An outrunner motor needs the ring that carries its magnets and closes their magnetic circuit. Each drone has four motors, so plan for 2,000 rings a year.

All heights go down from the shoulder of the rotor cap. The cap's spigot, 53.47 mm h7, reaches 6 mm down into the ring, the last 1.5 mm only as fingers between the magnets, and must hold it at 1.7 N m and 7,000 rpm, from -10 °C upward. Retaining compound is allowed.

Fourteen magnets are bonded inside, from 4.5 to 19.5 mm down. Each is 7.7 mm wide and 15 mm long, and sends 0.99 T through its face. Half of that flux turns left in the ring and half right. Keep the flux density in the ring below 1.7 T; you may count 2 mm beyond each end of the magnets.

The motor's fixed base starts 23 mm down, and the ring must not touch it. Outside, stay within the mount's 60 mm. The motor lives in open air.

Flux sets the wall. Half a magnet's flux is 0.99 T x 7.7 x 15 / 2 = 57 µWb. The ring can use 15 + 4 = 19 mm of its length, so a 1.8 mm wall gives 34 mm² and 1.67 T. That is close to the limit, but every further tenth of wall is mass at the rim. Aluminium would not carry the flux at all. Mild steel S235 does and is cheap.

The bore is 53.4 mm H7, which makes the fit on the spigot 0.01 to 0.07 mm tight. Retaining compound covers the loose end of that range and the cold. A 0.3 mm chamfer at the top leads the spigot in.

With the wall, the outside comes to 57 mm. The ring is 22 mm long and stops 1 mm above the fixed base. It is turned from tube in one chucking, so that bore and outside run true to each other, and painted outside and on its lower end. The bore stays bare for the bonds; once cap and magnets are in, what still shows between and below the magnets is lacquered, because bare S235 would rust in open air.

CAD program (CadQuery, mm):

```python
"""Rotor ring. z = 0 at its lower end; the cap's shoulder is at z = 22."""

import cadquery as cq

LEAD_IN = 0.3
BELL_D = 57
RING_BORE = 53.4
RING_H = 22
RING_INSIDE = [(RING_BORE / 2 + LEAD_IN, RING_H), (RING_BORE / 2, RING_H - LEAD_IN), (RING_BORE / 2, 0)]
profile = [(BELL_D / 2, 0), (BELL_D / 2, RING_H), *RING_INSIDE]

result = cq.Workplane("XZ").polyline(profile).close().revolve(360, (0, 0, 0), (0, 1, 0))
```
